- Roof over a robot's drive unit. It shields a laser scanner and carries a computer pod beside the unit.
- Datum: wheel axis x = 0, centre plane y = 0; z = 0 is the top of four plastic posts.
- Posts: 2.9 mm tapping screws at x = 36 and −90, y = ±50.
- Scanner head: 60 across at (104, 58), top at z = −1; its view to the sides must stay free.
- A structural boss, 85 wide, rises through from x = −99.5 to 49.5. Behind it a hood, 84 wide, reaches z = 4.5 back to x = −143.5.
- Pod: about 0.6 kg, hung by two M4 screws at (−75, −126) and (5, −126). Its raised top spans x = −110 to 30, y = −150 to −97, at z = 0.
- The cart's base is at z = 13.5 and ends at x = 30 and y = 42; ahead of it and beside it a foot can land on the roof. The unit's outline ends at x = 146.5, y = ±93.
- Knocks from carts and feet. 500 a year.

The pod hangs 76 mm outside the nearest posts, while only 13.5 mm is free above. A flat 2.5 mm plate of 5052 does it: 0.6 × 9.81 × 76 = 450 N mm over a 148 mm wide strip is about 3 MPa, which leaves plenty for knocks on the pod. Screw heads stay under 5 mm.

The nose can't bear a foot by itself. The scanner head turns 1 mm under it and reaches 98 mm ahead of the front posts, and the post rows are 126 mm apart. The two arms beside the slot, each 50 mm wide at the front posts, have I = 100 × 2.5³ / 12 = 130 mm⁴, so 3 × 70,000 × 130 × 1 / (98² × 224) = 13 N at the head's front edge presses the plate onto it; a foot does that easily. A thicker plate isn't enough: at 6 mm it touches at about 175 N, while a person weighs some 800 N, and over three quarters of the load would pull up on the rear plastic posts.

So a guard is asked of the cart's designer, and the robot must not be used without it: folded 6 mm steel, its upright leg 90 mm high and welded to the front and outer side of the base, its flat part over the roof out to the unit's outline, with its underside at z = 13.5. It stands out 51 mm at the side and 117 mm at the front. There 800 N on a 100 mm width gives 800 × 117 × 6 / (100 × 6²) = 156 MPa, under the 235 MPa of mild steel, and bends it by about 1 mm of the 8 mm free above the screw heads. The leg is notched round the cart's corner post; a short one that ends under the post would bend the base's 2 mm wall. Under this guard the roof stays 2.5 mm thick. The cart as drawn still lacks it.

At 500 a year the outline is laser-cut, then tumbled and powder-coated. A slot 86 mm wide, open to the rear, lets boss and hood through, so the plate goes on after both. It joins the two sides ahead of the boss.

The front follows the unit's nose and covers the whole scanner head; there is no skirt, which keeps the view free. On the pod's side the plate runs out to y = −150 and covers the raised top. Holes are 3.4 mm for the posts and 4.5 mm for the pod.

CAD program (CadQuery, mm):

```python
"""Top plate."""

import cadquery as cq

BODY_L = 293
BODY_W = 186
NOSE_CUT = 28
NOSE, SIDE = BODY_L / 2, BODY_W / 2
BOSS_FRONT = 49.5
BOSS_W = 85
TOP_PLATE_T = 2.5
TOP_PLATE_REAR = -118
PLATE_POSTS = tuple((x, y) for x in (36, -90) for y in (-50, 50))
HUMP_X, HUMP_Y = (-110, 30), (-150, -97)
POD_SCREWS = ((-75, -126), (5, -126))

inner_edge = [(HUMP_X[1], -SIDE, 6), (HUMP_X[1], HUMP_Y[0], 10), (TOP_PLATE_REAR, HUMP_Y[0], 10)]

slot = BOSS_W / 2 + 0.5
plan = [(TOP_PLATE_REAR, -slot, 0), (BOSS_FRONT + 0.5, -slot, 4), (BOSS_FRONT + 0.5, slot, 4), (TOP_PLATE_REAR, slot, 0), (TOP_PLATE_REAR, SIDE, 4),
        (NOSE - NOSE_CUT + 6, SIDE, 14), (NOSE, SIDE - NOSE_CUT + 6, 14), (NOSE, NOSE_CUT - SIDE, 8), (NOSE - NOSE_CUT, -SIDE, 8), *inner_edge]

plate = cq.Workplane("XY").polyline([(x, y) for x, y, _ in plan]).close().extrude(TOP_PLATE_T)
for x, y, radius in plan:
    if radius:
        corner = cq.selectors.NearestToPointSelector((x, y, TOP_PLATE_T / 2))
        plate = plate.edges("|Z").edges(corner).fillet(radius)

plate = plate.faces(">Z").workplane(origin=(0, 0, 0)).pushPoints(PLATE_POSTS).hole(3.4)
plate = plate.faces(">Z").workplane(origin=(0, 0, 0)).pushPoints(POD_SCREWS).hole(4.5)

result = plate
```
